Exhaust air leaves a dry vacuum pump through a valve that closes at rest, and this is the valve's fixed part. It passes up to 45 m³/h of hot air with little back pressure. It screws into an M33 × 2 thread, 16 mm deep, against a 34 × 2 mm O-ring in a recess 38 mm wide, using a 41 mm socket. Measured outward from that seat, a flat disc 40 mm across closes on this part at 22.5 mm and lifts 4 mm. The disc's stem is 5.92 mm thick and must slide freely without tilting. Behind the guide the stem is 8 mm thick, and this shoulder, at 2 mm when shut, has to meet a stop after the 4 mm lift. A spring 10 mm across, 18 mm long when shut, pulls the disc closed from a stem head at −12 mm. 3,000 a year.

The body is a tube with a web across it, which turning and drilling from aluminium bar do well. Anodising protects it. A 41 mm hexagon clamps it over the O-ring recess.

The web lies from 6 to 14 mm, and its position follows from the stem. Its underside is the spring's seat, 18 mm from the stem head, and the shoulder's stop after 4 mm. A 6 mm hole through 8 mm of web guides the stem with 0.08 mm of play.

Six 7 mm holes on an 18 mm circle let the air through. They start 5.5 mm from the centre, just outside the spring. Together they open 231 mm², so 45 m³/h passes at 54 m/s, a dynamic pressure of about 17 mbar.

In front, a cup 34 mm wide spreads the air under the disc and leaves a narrow rim as the seat. With the disc lifted 4 mm, the gap round it is 427 mm², wider than the holes.

CAD program (build123d, mm):

```python
"""Blow-off body."""

from build123d import *

PAD_T = 16
PORT_THREAD = 33
PORT_RELIEF = 30
STUD_END = -PAD_T
STUD_TOP = -3
HEX_AF = 41
HEX_TOP = 10
DISC_D = 40
DISC_Z = 22.5
CUP_D = 34
THROAT_D = 25.5
WEB = (6, 14)
VENTS = 6
VENT_D = 7
VENT_PCD = 18
GUIDE_D = 6


def turned(*profile):
    """A solid of revolution through corners (diameter, z)."""
    with BuildPart() as piece:
        with BuildSketch(Plane.XZ):
            Polygon(*[(d / 2, z) for d, z in profile], align=None)
        revolve(axis=Axis.Z)
    return piece.part


STUD_TIP = [(PORT_RELIEF, STUD_END), (PORT_THREAD, STUD_END + 1.5)]


def barrel(d, top):
    return [(d - 1, top), (d, top - 0.5), (d, HEX_TOP)]


def valve_blank(d, top):
    """Threaded stud, hexagon and barrel."""
    with BuildPart() as blank:
        add(turned((0, STUD_END), *STUD_TIP, (PORT_THREAD, STUD_TOP), (PORT_RELIEF, STUD_TOP), (PORT_RELIEF, 0), *barrel(d, top)[::-1], (0, top)))
        with BuildSketch():
            RegularPolygon(HEX_AF / 2, 6, major_radius=False)
        extrude(amount=HEX_TOP)
    return blank.part


with BuildPart() as body:
    add(valve_blank(DISC_D, DISC_Z))
    add(turned((0, STUD_END), (THROAT_D, STUD_END), (THROAT_D, WEB[0]), (GUIDE_D, WEB[0]), (GUIDE_D, WEB[1]), (CUP_D, WEB[1]), (CUP_D, DISC_Z), (0, DISC_Z)), mode=Mode.SUBTRACT)
    with PolarLocations(VENT_PCD / 2, VENTS):
        Hole(VENT_D / 2)

result = body.part
```
